- Needed: one a year, to cushion a wearer's back where the frame of a powered leg brace leans on it through a backpack.
- Datum: the bag's middle line and the middle of the waist belt; y up. The pad lies on the bag's flat back.
- Frame: its two upper posts press at y = 163 and 260, on the middle line.
- Push: about 190 N at the drive's peak.
- Bag screws at x = ±34, y = 207: heads on 15 mm washers, 4 mm proud.
- Shoulder straps: sewn tabs start 28 mm from the middle line and at y = 223, and run upward. The padded straps begin at y = 235, 4 mm off the bag, with their inner edges 24 mm from the middle line.
- Worn over a shirt, indoors, for an hour at a time.

A flat pad with no fixings of its own can be cut from foam sheet and glued to the bag.

Its outline covers both posts, from y = 150 to 272, and takes what width the straps leave. Below their tabs it is 110 mm wide; from y = 221 it narrows to 44 and passes between the padded straps with 2 mm to spare on each side. These reach 4 mm further in than their tabs, so a neck fitted to the tabs alone, 52 mm wide, would run 2 mm into each strap from y = 235. The area is about 9,600 mm², so 190 N presses the back with some 20 kPa.

The screw heads decide the thickness. They stand 4 mm proud, and 10 mm of foam keeps them 6 below the surface while nothing presses on it. At 20 kPa a soft upholstery foam would flatten down to them, so the sheet must be a firm closed-cell one, such as polyethylene foam of 45 kg/m³: it gives by less than a quarter, and the heads stay at least 3 mm deep. Each lies in a 16 mm hole, which clears its washer, so that no foam is pinched over the metal. The corners are rounded to 5 mm.

CAD program (CadQuery, mm):

```python
"""Back pad. Spreads the frame's push over the wearer's back, between the shoulder straps."""

import cadquery as cq

BACK_CORNER_R = 10
BAG_BOLTS = [(-34, 207), (34, 207)]
BACK_PAD, BACK_PAD_T, BACK_PAD_HOLE = [(55, 150), (55, 221), (22, 221), (22, 272)], 10, 16  # the right half of its outline, whose neck clears the padded straps by 2; the bag screws' heads lie 6 deep in it

pad = (
    cq.Workplane("XY")
    .polyline(BACK_PAD + [(-x, y) for x, y in BACK_PAD[::-1]])
    .close()
    .extrude(BACK_PAD_T)
    .edges("|Z")
    .fillet(BACK_CORNER_R / 2)
    .faces(">Z")
    .workplane(origin=(0, 0, 0))
    .pushPoints(BAG_BOLTS)
    .hole(BACK_PAD_HOLE)
)

result = pad
```
